Behind the rear cover of an indoor robot, one part has to hold two charging contacts and keep them apart electrically.

- Each contact is a metal bow with two M8 threaded legs, 60 mm to each side of the centre line. One bow is 90 mm above the floor and the other 122 mm. The legs take thin M8 nuts, 13 mm across flats, on both sides of the holder.
- The legs have thread for a holder of 4 to 6 mm.
- The cover offers two bosses, 8 mm across, 30 mm to each side of the centre line and 106 mm above the floor, for 4.2 mm tapping screws that go in from the robot's inside.
- The dock pushes the two bows inward with 86 N in all.
- The contacts carry up to 30 V and about 5 A. Drips of drink are possible.
- 3,000 a year.

All the holes lie in one plane, so a flat plate does the job. Acetal insulates, takes up very little water and is stiff enough to clamp nuts on. I cut it by laser from 5 mm sheet, which needs no mould at 3,000 a year.

The plate is 146 × 54 mm with 6 mm corners. It reaches 13 mm beyond the leg centres at the ends and 11 mm above and below them, so every nut bears fully. The legs pass through 8.4 mm holes, and the two cover screws through 5 mm holes on the middle line. Between the nuts of one bow and those of the other at least 17 mm of plastic remains.

The weakest section is at a cover screw. Half the docking push, 43 N, acts 30 mm outside it: 1.3 N m on 49 × 5 mm gives about 6 MPa, a tenth of what acetal bears.

The model, in FreeCAD:

```python
"""Contact holder. Drawn flat: y is up, z points out of the robot, and the origin lies on the centre line, 106 mm above the floor."""

import FreeCAD as App
import Part
from FreeCAD import Vector

STRIP_ZS = (90, 122)
STRIP_HALF = 60
HOLDER_T = 5
HOLDER_SCREW_X = 30
HOLDER_Z = 106


def both(*spots):
    """Each spot and its mirror image in x."""
    return [(side * x, *rest) for x, *rest in spots for side in (-1, 1)]


t = HOLDER_T
holes = both((HOLDER_SCREW_X, 0, 5), *((STRIP_HALF, z - HOLDER_Z, 8.4) for z in STRIP_ZS))

x, y = STRIP_HALF + 13, 27
piece = Part.makeBox(2 * x, 2 * y, t, Vector(-x, -y, 0))
piece = piece.makeFillet(6, [e for e in piece.Edges if e.BoundBox.ZLength > t / 2])
piece = piece.cut([Part.makeCylinder(d / 2, t + 2, Vector(x, y, -1)) for x, y, d in holes])

result = piece
Part.show(result)
```
